Two side panels of a vehicle meet at an upright seam, and one must come off while the other stays. Their inward lips at the foot, 24 mm wide and 1.5 mm thick, lie level with a 1 mm gap between them. This piece lies on top of both, belongs to the panel that stays, and holds the end of the other one by an M5 screw from below. With the seam and the panels' outer face as datum, that screw is 18 mm from the seam and 16 mm in, and a wheel notch begins 33 mm from the seam. The load is a panel's weight; 300 a year.

What is wanted is a splice that one panel keeps. A flat strip of S235, 60 x 16 x 4 mm, reaches 30 mm to each side of the seam. One half is spot-welded on the lip of the panel that stays, and the other half lies free over the removable panel's lip.

The free half carries one M5 thread, 18 mm from the seam. The strip's 4 mm gives five turns, which the 1.5 mm lip could not, and no loose nut is needed.

At 30 mm the free end stops 3 mm before the wheel notch. The 16 mm width runs from the lip's inner edge to 8 mm from the outer face, so the strip lies flat and clear of the bend. The blank is laser-cut, tapped and tumbled.

The part in build123d (millimetres):

```python
"""Seam strap. Its +x half is welded on the lip of the panel that stays; the removable panel is screwed to its free half.

The seam is at x = 0, the panels' outer face at y = -16 and the top of the lips at z = 0.
CONTROLS_SEAM and SEAM_SCREW_X are both measured from the vehicle's middle; only their difference counts here.
"""

from build123d import *

CONTROLS_SEAM = 118
SEAM_STRAP = (60, 16, 4)
SEAM_SCREW_X = 100
UP = Rot(0, 0, 0)
HEAD = (Align.CENTER, Align.CENTER, Align.MAX)


def holes(places, d, depth):
    with Locations(*[place * Pos(0, 0, 0.5) for place in places]):
        Cylinder(d / 2, depth + 0.5, align=HEAD, mode=Mode.SUBTRACT)


def slab(long, wide, r, z0, z1, place=UP, mode=Mode.ADD):
    with BuildSketch(Plane(place).offset(z0)) as plan:
        RectangleRounded(long, wide, r)
    extrude(plan.sketch, amount=z1 - z0, mode=mode)


with BuildPart() as strap:
    slab(*SEAM_STRAP[:2], 2, 0, SEAM_STRAP[2])
    holes([Pos(SEAM_SCREW_X - CONTROLS_SEAM, 0, SEAM_STRAP[2])], 5, SEAM_STRAP[2])

result = strap.part
```
